This housing closes a rope hoist's gear case and holds its worm stage in oil; 24 a year. From the sheave's axis (y up, z outward), it joins the case at z 94 with M6 screws at radius 104 (0, 42, 84, 126, 168°), (−95,−56), (−79,−133), (120,−104) and 6 mm dowels at radius 104 (21, 189°), and holds a 25 mm load pin's end, z 103, against 3.2 kN. The pinion shaft at (48.8,−104.7) has a 35×52×7 seal and a 90 mm wheel up to z 228, a 100 mm spigot cap at z 234 on M6 screws at (−48,−147), (14,−153), (90,−146), (90,−65), (−51,−61); the worm at x −14.2, z 196 is pressed from above into a 6204 (top y −140.7), runs in a 6007 (foot y −64.7), thrusts 1.5 kN down, and meets the motor flange at y −47.7, four M6 on 76 mm. An M6 grease nipple at (84,−12) feeds the spur stage.

Cover and worm box share three axes, so I make them one A356 sand casting and mill every seat in it. A bolted-on box would add a joint to seal and align. The outer walls have 1.2° of draft, the cored rooms 2°, and the joint faces 3 mm of stock.

The plate is 10 mm thick, with five radial ribs and a boss over the load pin. The pin bears on about 7.5 mm: 3200 / (25 × 7.5) = 17 MPa.

One dowel has a reamed hole, the other a slot that points at it, so scatter in their distance can't jam the joint.

Both worm seats are bored from the top in one set-up. The 6204 rests on a ledge 7 mm thick, which the thrust shears with 1500 / (π × 47 × 7) = 1.5 MPa. Pressing the worm in would load that bearing's balls, so a 32 mm way below lets a tube back its inner ring. A bought end cap then shuts the way in a 37 mm seat.

The model, in CadQuery:

```python
"""Hoist cover. One casting closes the spur stage, carries the load pin's end, and houses the worm and its wheel."""

import math
import cadquery as cq

CLEAR = {3: 3.4, 4: 4.5, 5: 5.5, 6: 6.6, 8: 9, 12: 13.5}  # clearance holes
PITCH = {3: 0.5, 4: 0.7, 5: 0.8, 6: 1, 8: 1.25, 12: 1.75, 16: 1.5, 20: 1.5, 22: 1.5, 24: 1.5, 25: 1.5}
LEAD_IN = 0.5
BEARINGS = {608: (8, 22, 7, 12.5), 6004: (20, 42, 12, 27), 6007: (35, 62, 14, 44), 6204: (20, 47, 14, 28.6), 6205: (25, 52, 15, 33.6), 6901: (12, 24, 6, 15.8)}  # bore, outside, width, inner ring
CASE_HALF = 150
CASE_LOW = -168
CASE_HIGH = 151
DRAFT = 1.2
ROOM_DRAFT = 2
STOCK = 3
EDGE_R = 5
ROOT_R = 4
SPOT = 2
ROOM_R = 12
DOWEL = 6
DOWEL_SLOT = (7, 6.04)  # length and width: the second dowel stands in it
GEAR_TOP = 94
GEAR_ROOM = 96
GEAR_WALL = 16
COVER_CORNERS = [((-57, -133), 33), ((77, -133), 33), ((102, -114), 28)]
COVER_LUGS = [(-95, -56), (-79, -133), (120, -104)]
COVER, COVER_PAD, COVER_BOSS, NIPPLE_AT = 10, 19, 28, (84, -12)
COVER_SCREW_ANGLES, COVER_DOWEL_ANGLES = range(0, 169, 42), (21, 189)
RIB_ANGLES, RIB_R, RIB_REACH, RIB_HIGH, RIB_FILLET = range(0, 181, 45), 3.5, 88, 5, 2.2
MODULE = 3
GEAR_TEETH = 60
PINION_TEETH = 17
PINION_ANGLE = 295
CENTRES = MODULE * (GEAR_TEETH + PINION_TEETH) / 2
PINION_AT = (CENTRES * math.cos(math.radians(PINION_ANGLE)), CENTRES * math.sin(math.radians(PINION_ANGLE)))
AXLE = 25
AXLE_HIGH = 103
WORM_Z = 196
WORM_CENTRES = 63
WORM_TOP = 57
WORM_SHOULDERS = (-36, 40)
WORM_PLAY = 0.2
WORM_BOX = [((-34, -133), 32), ((77, -133), 32), ((77, -74), 32), ((-50, -58), 16)]  # the worm's housing at the parting: its corners' centres and radii
WORM_BACK, WORM_FLOOR, WORM_RIM, OIL_ROOM = 150, 162, 234, 100  # filled to the level plug in its cap, at y -90, it holds 0.3 l of ISO VG 320 gear oil
WORM_ROOM, NECK_ROOM, NECK_ROOM_R = ((-55, 40), (-138, -71)), ((-57, 100), (-156, -51)), 24
FIN_X, FIN_Y, FIN_R, FIN_TOP = (106, 115), (-124, -84), 5.5, 205
OIL_SEAL = (52, 7)
OIL_SEAL_BACK = 44
ANVIL_WAY = 32
END_CAP = (37, 5)
END_CAP_SPOT = 42
CAP_SCREWS = [(-48, -147), (14, -153), (90, -146), (90, -65), (-51, -61)]
BELL_NECK = 92
BELL_BOLTS = 76
CAP_THREAD = 14
SPOT_D = {6: 11, 8: 14, 16: 23}
WAYS = {"+y": (0, 1, 0), "-y": (0, -1, 0), "+z": (0, 0, 1), "-z": (0, 0, -1)}


def facing(x, y, z, way="+z"):
    """A place whose Z axis points that way."""
    return cq.Location(cq.Plane((x, y, z), (1, 0, 0), WAYS[way]))


def block(x, y, z):
    return cq.Workplane().box(x[1] - x[0], y[1] - y[0], z[1] - z[0], centered=False).translate((x[0], y[0], z[0]))


def polar(r, angle):
    return (r * math.cos(math.radians(angle)), r * math.sin(math.radians(angle)))


def belted(circles, base):
    """At that height, the outline of a belt round these circles (centre, radius); they are listed anticlockwise."""
    outline = cq.Workplane("XY", origin=(0, 0, base))
    if len(circles) == 1:
        centre, r = circles[0]
        return outline.moveTo(*centre).circle(r)
    outs = []  # the way each straight run of the belt faces
    for ((ax, ay), near), ((bx, by), far) in zip(circles, circles[1:] + circles[:1]):
        span = math.hypot(bx - ax, by - ay)
        outs.append(math.degrees(math.atan2(by - ay, bx - ax) - math.acos((near - far) / span)))
    for k, ((x, y), r) in enumerate(circles):
        sweep = (outs[k] - outs[k - 1]) % 360
        start, middle, end = [(x + dx, y + dy) for dx, dy in (polar(r, outs[k - 1] + part * sweep) for part in (0, 0.5, 1))]
        outline = outline.lineTo(*start) if k else outline.moveTo(*start)
        outline = outline.threePointArc(middle, end)
    return outline.close()


def turned(profile, *places):
    """Bodies turned about the Z axis of each place, from diameters and heights."""
    points = [(0, profile[0][1]), *[(d / 2, z) for d, z in profile], (0, profile[-1][1])]
    body = cq.Workplane("XZ").polyline(points).close().revolve(360, (0, 0, 0), (0, 1, 0)).val()
    return cq.Workplane().newObject([body.moved(place) for place in places])


def bored(d, depth):
    """The profile of a seat down from z = 0, with its lead-in."""
    return [(d, -depth), (d, -LEAD_IN), (d + 2 * LEAD_IN, 0)]


def tapped(d, depth):
    """The profile of a blind thread down from z = 0; its core hole goes three pitches deeper."""
    core, deep = d - PITCH[d], depth + 3 * PITCH[d]
    return [(0, -deep - 0.3 * core), (core, -deep), (core, -depth), (d, -depth), (d, 0)][1:] if core <= 0 else [
        (core * 0.0, -deep - 0.3 * core), (core, -deep), (core, -depth), (d, -depth), (d, 0)]


def boxed(x, y, r):
    """The four corner circles of a rounded rectangle."""
    return [((x[0] + r, y[0] + r), r), ((x[1] - r, y[0] + r), r), ((x[1] - r, y[1] - r), r), ((x[0] + r, y[1] - r), r)]


def grown(circles, by):
    return [(centre, r + by) for centre, r in circles]


def mound(circles, base, tip, edge=0, foot=None, draft=DRAFT):
    """A cast body or room, belted round the circles at its base and drafted toward its tip, with that edge radius. At the height foot a fillet runs it into a plate."""
    body = belted(circles, base).extrude(abs(tip - base), taper=draft)
    if foot:
        body = body.union(belted(grown(circles, ROOT_R + 0.5), base).extrude(foot - base, taper=draft))
        ledge = sorted(body.faces("|Z").vals(), key=lambda f: f.Center().z)[1]
        body = body.newObject(ledge.innerWires()[0].Edges()).fillet(ROOT_R)
    if edge:
        body = body.faces(">Z").edges().fillet(edge)
    if tip < base:
        body = body.mirror("XY", (0, 0, base))
    return body


def cast_room(circles, mouth, floor):
    return mound(circles, mouth, floor, ROOT_R, draft=ROOM_DRAFT)


def grafted(body, parts, r):
    """The body with these parts on it, and a fillet where they run into it."""
    edges = cq.Compound.makeCompound(body.edges().vals() + parts.edges().vals())

    def is_seam(edge):
        middle = edge.positionAt(0.5)
        return GEAR_TOP <= middle.z <= WORM_RIM and cq.Vertex.makeVertex(*middle.toTuple()).distance(edges) > 1e-3

    return body.union(parts).edges().filter(is_seam).fillet(r)


def spot_faced(d, places, face, thick, hole=None):
    """Holes for screws of that size through a cast plate, with a machined seat for each head."""
    hole = hole or CLEAR[d]
    profile = [(hole, -thick), (hole, -SPOT), (SPOT_D[d], -SPOT), (SPOT_D[d], ROOT_R)]
    return turned(profile, *[facing(x, y, face) for x, y in places])


COVER_FACE = GEAR_TOP + COVER
PAD_FACE = GEAR_TOP + COVER_PAD
WORM_X = PINION_AT[0] - WORM_CENTRES
WORM_MOUTH, WORM_FOOT = facing(WORM_X, PINION_AT[1] + WORM_TOP, WORM_Z, "+y"), facing(WORM_X, PINION_AT[1] - WORM_TOP, WORM_Z, "-y")
WORM_SEATS = [(BEARINGS[6007][1], WORM_TOP - WORM_SHOULDERS[1] + WORM_PLAY), (BEARINGS[6204][1], WORM_TOP - WORM_SHOULDERS[0] + BEARINGS[6204][2])]  # diameter, depth
SEAT_RELIEF = BEARINGS[6204][1] - 7  # a seat's floor touches the outer ring only
COVER_SCREWS = [*[polar(GEAR_ROOM + GEAR_WALL / 2, a) for a in COVER_SCREW_ANGLES], *COVER_LUGS]
COVER_DOWELS = [polar(GEAR_ROOM + GEAR_WALL / 2, a) for a in COVER_DOWEL_ANGLES]
COVER_OUTLINE = [((0, 0), GEAR_ROOM + GEAR_WALL), *COVER_CORNERS]
AXLE_DEEP = AXLE_HIGH + 1 - GEAR_TOP


def dowel_seats(dowels, face, thick):
    """A reamed hole locates the plate, and a slot that points at it keeps it from turning."""
    first, second = (cq.Vector(*p, face) for p in dowels)
    length, width = DOWEL_SLOT
    along = cq.Plane(second, first - second, (0, 0, 1))
    slot = cq.Workplane(along).slot2D(length, width).extrude(thick)
    lead_in = cq.Workplane(along).slot2D(length + 2 * LEAD_IN, width + 2 * LEAD_IN).extrude(LEAD_IN, taper=45)
    return turned(bored(DOWEL, thick), facing(*dowels[0], face, "-z")).add(slot.union(lead_in))


def hoist_cover_core():
    return cast_room(boxed(*NECK_ROOM, NECK_ROOM_R), GEAR_TOP - STOCK, WORM_BACK)


def hoist_cover_casting():
    parting = GEAR_TOP - STOCK
    casting = (
        mound(COVER_OUTLINE, parting, COVER_FACE, EDGE_R)
        .union(mound(WORM_BOX, parting, WORM_RIM + STOCK, foot=COVER_FACE))
        .intersect(mound(COVER_OUTLINE, parting, WORM_RIM + 2 * STOCK))
        .union(mound([((0, 0), COVER_BOSS)], parting, PAD_FACE, ROOT_R - 1, COVER_FACE))  # over the load pin
    )
    rib = mound([((COVER_BOSS / 2, 0), RIB_R), ((RIB_REACH, 0), RIB_R)], parting, COVER_FACE + RIB_HIGH, RIB_R - 1)
    ribs = cq.Workplane().newObject([rib.rotate((0, 0, 0), (0, 0, 1), angle).val() for angle in RIB_ANGLES])
    casting = grafted(casting, ribs, RIB_FILLET)
    fins = cq.Workplane().newObject([mound([((x, y), FIN_R) for x in FIN_X], parting, FIN_TOP, RIB_R - 1).val() for y in FIN_Y])
    casting = grafted(casting, fins, RIB_FILLET)
    return casting.cut(cast_room(boxed(*WORM_ROOM, ROOM_R), WORM_RIM + STOCK, WORM_FLOOR + 2))


(upper, upper_deep), (lower, lower_deep) = WORM_SEATS
top = PINION_AT[1] + WORM_TOP
mouth_profile = [(SEAT_RELIEF, -lower_deep - 1), (SEAT_RELIEF, -lower_deep), (lower, -lower_deep), (lower, -upper_deep), *bored(upper, upper_deep)]
foot_profile = [(ANVIL_WAY, lower_deep - 2 * WORM_TOP), (ANVIL_WAY, -END_CAP[1]), *bored(*END_CAP), (END_CAP_SPOT, 0), (END_CAP_SPOT, SPOT)]
seal_profile = [(OIL_SEAL_BACK, WORM_BACK - WORM_FLOOR), (OIL_SEAL_BACK, -OIL_SEAL[1]), *bored(*OIL_SEAL)]
bell_bolts = [WORM_MOUTH * cq.Location((*polar(BELL_BOLTS / 2, a), 0)) for a in range(45, 360, 90)]
cap_screws = [facing(x, y, WORM_RIM) for x, y in CAP_SCREWS]

# the core drill's point closes on the axis
core, core_deep = 6 - PITCH[6], CAP_THREAD + 3 * PITCH[6]
thread_profile = [(core, -core_deep), (core, -CAP_THREAD), (6, -CAP_THREAD), (6, 0)]
thread = (
    cq.Workplane("XZ")
    .polyline([(0, -core_deep - 0.3 * core), *[(d / 2, z) for d, z in thread_profile], (0, 0)])
    .close()
    .revolve(360, (0, 0, 0), (0, 1, 0))
    .val()
)

cover = (
    hoist_cover_casting()
    .cut(hoist_cover_core())
    .intersect(block((-2 * CASE_HALF, 2 * CASE_HALF), (2 * CASE_LOW, 2 * CASE_HIGH), (GEAR_TOP, WORM_RIM)))  # the casting's stock is milled off below and above
    .cut(block((-CASE_HALF, CASE_HALF), (top, 0), (WORM_Z - BELL_NECK / 2 - ROOT_R, WORM_RIM)))  # the motor flange's seat
    .cut(spot_faced(6, COVER_SCREWS, COVER_FACE, COVER))
    .cut(spot_faced(6, [NIPPLE_AT], COVER_FACE, COVER, 6))  # M6
    .cut(turned(bored(AXLE, AXLE_DEEP), facing(0, 0, GEAR_TOP, "-z")))
    .cut(dowel_seats(COVER_DOWELS, GEAR_TOP, COVER))
    .cut(turned(bored(OIL_ROOM, WORM_RIM - WORM_FLOOR), facing(*PINION_AT, WORM_RIM)))
    .cut(turned(seal_profile, facing(*PINION_AT, WORM_FLOOR)))
    .cut(turned(mouth_profile, WORM_MOUTH))
    .cut(turned(foot_profile, WORM_FOOT))
    .cut(cq.Workplane().newObject([thread.moved(place) for place in bell_bolts + cap_screws]))
)

result = cover
```
